A ducted fan presses a cleaning robot against a facade. One plate must carry its motor, let the air out, guard the blades and join the fan to the robot.

Datum: fan axis at the plate's front face; x points away from the robot's middle, z up.
- Motor on the back: 48 mm base, four M3 on a 25 mm circle, shaft end in the centre. Thrust up to 36 N.
- Propeller: 330 mm across; its blades start 36.5 mm behind the front face. Guarding to ISO 13857 is wanted.
- Duct on the back: 184 mm outer radius, held by eight M4 pillars on a 178 mm radius.
- Two cross tubes with clamps: M5 screws at x −173 and −152, z ±127.5 and ±172.5.
- The robot's hoist plate begins at x −196.
- Rain; as much open area as possible; 40 a year.

All of this lies in one plane, so a laser-cut sheet does it: 3 mm 5052 aluminium, coated.

The round side has a radius of 185 mm and covers the duct. Toward the robot the plate runs on to x −192, which brings the clamp screws outside the 170 mm opening. The straight top and bottom edges there are folded back 16 mm deep for stiffness, with a notch at each fold's end.

Eight spokes, 8 mm wide, hold a hub of 25 mm radius under the motor. At 36 N each bends with 4.5 N × 145/2 mm, or 27 MPa. Thirteen rings, 3 mm wide like the sheet's thickness, leave slots of 148/14 − 3 = 7.6 mm and about 64% open area.

That meets ISO 13857, which asks 20 mm of distance for such slots where there are 36.5 mm. Ten rings would leave about 70% open, but their slots of 10.5 mm need 100 mm of distance, and a finger could reach the blades. Nobody may handle the robot while the fan runs, but that rule doesn't replace a guard, so I gave up the air. Thirteen is the fewest rings that bring the slots under 8 mm, where the 20 mm holds.

The model, in CadQuery:

```python
"""Fan plate."""

import math
import cadquery as cq

SIDES = (-1, 1)  # left, right
CLEAR = {3: 3.4, 4: 4.5, 5: 5.5, 6: 6.6, 8: 9}  # clearance holes
FAN_X, FAN_R, FAN_OPEN, FAN_INNER_EDGE, FAN_HUB = 439, 185, 170, 192, 25
FAN_T = 3
FAN_FLANGE, FAN_RELIEF = (55, 16), (3, 8)  # the straight edges are folded back from so far inside the centre, so deep; the notch at each fold's end
FAN_SPOKES, FAN_RINGS, RIM_SCREW_R, FAN_MOTOR_PCD = 8, 13, 178, 25  # the rings leave slots of 7.6, 36.5 from the blades (ISO 13857)
SPAR_Z = 150
SADDLE_SCREWS = 22.5
FAN_SADDLES = (266, 287)


def polar(r, angle):
    return r * math.cos(math.radians(angle)), r * math.sin(math.radians(angle))


def ring_of(r, count, start=0):
    return [polar(r, start + k * 360 / count) for k in range(count)]


def saddle_screws(xs):
    return [(s * x, up * SPAR_Z + a * SADDLE_SCREWS) for s in SIDES for x in xs for up in SIDES for a in SIDES]


def grille(spoke, ring, rings):
    """The openings between eight spokes and the rings."""
    pitch = (FAN_OPEN + ring - FAN_HUB) / (rings + 1)
    openings = cq.Sketch()
    for k in range(rings, -1, -1):
        openings = openings.circle(FAN_HUB + (k + 1) * pitch - ring).circle(FAN_HUB + k * pitch, mode="s")
    for k in range(FAN_SPOKES // 2):
        openings = openings.rect(2 * FAN_R, spoke, angle=k * 360 / FAN_SPOKES, mode="s")
    return openings


FAN_SADDLE_HOLES = [(x - FAN_X, z) for x, z in saddle_screws(FAN_SADDLES) if x > 0]

start, deep = FAN_FLANGE
notch_x, notch_z = FAN_RELIEF[0] - start, FAN_R - FAN_RELIEF[1]
plate = (
    cq.Workplane("XZ")
    .moveTo(0, -FAN_R)
    .threePointArc((FAN_R, 0), (0, FAN_R))
    .lineTo(notch_x, FAN_R)
    .lineTo(notch_x, notch_z)
    .lineTo(-FAN_INNER_EDGE, notch_z)
    .lineTo(-FAN_INNER_EDGE, -notch_z)
    .lineTo(notch_x, -notch_z)
    .lineTo(notch_x, -FAN_R)
    .close()
    .extrude(-FAN_T)
)
plate = plate.cut(cq.Workplane("XZ").placeSketch(grille(8, FAN_T, FAN_RINGS)).extrude(-FAN_T))
for d, spots in ((11, [(0, 0)]), (CLEAR[3], ring_of(FAN_MOTOR_PCD / 2, 4)), (CLEAR[4], ring_of(RIM_SCREW_R, FAN_SPOKES)), (CLEAR[5], FAN_SADDLE_HOLES)):
    plate = plate.cut(cq.Workplane("XZ").pushPoints(spots).circle(d / 2).extrude(-FAN_T))

# the bent edge, inside radius FAN_T
fold = (
    cq.Workplane("YZ", origin=(-start, 0, 0))
    .moveTo(deep, FAN_R)
    .lineTo(2 * FAN_T, FAN_R)
    .tangentArcPoint((0, FAN_R - 2 * FAN_T), relative=False)
    .lineTo(0, notch_z - 1)
    .lineTo(FAN_T, notch_z - 1)
    .lineTo(FAN_T, FAN_R - 2 * FAN_T)
    .tangentArcPoint((2 * FAN_T, FAN_R - FAN_T), relative=False)
    .lineTo(deep, FAN_R - FAN_T)
    .close()
    .extrude(start - FAN_INNER_EDGE)
)

result = plate.union(fold).union(fold.mirror("XY"))
```
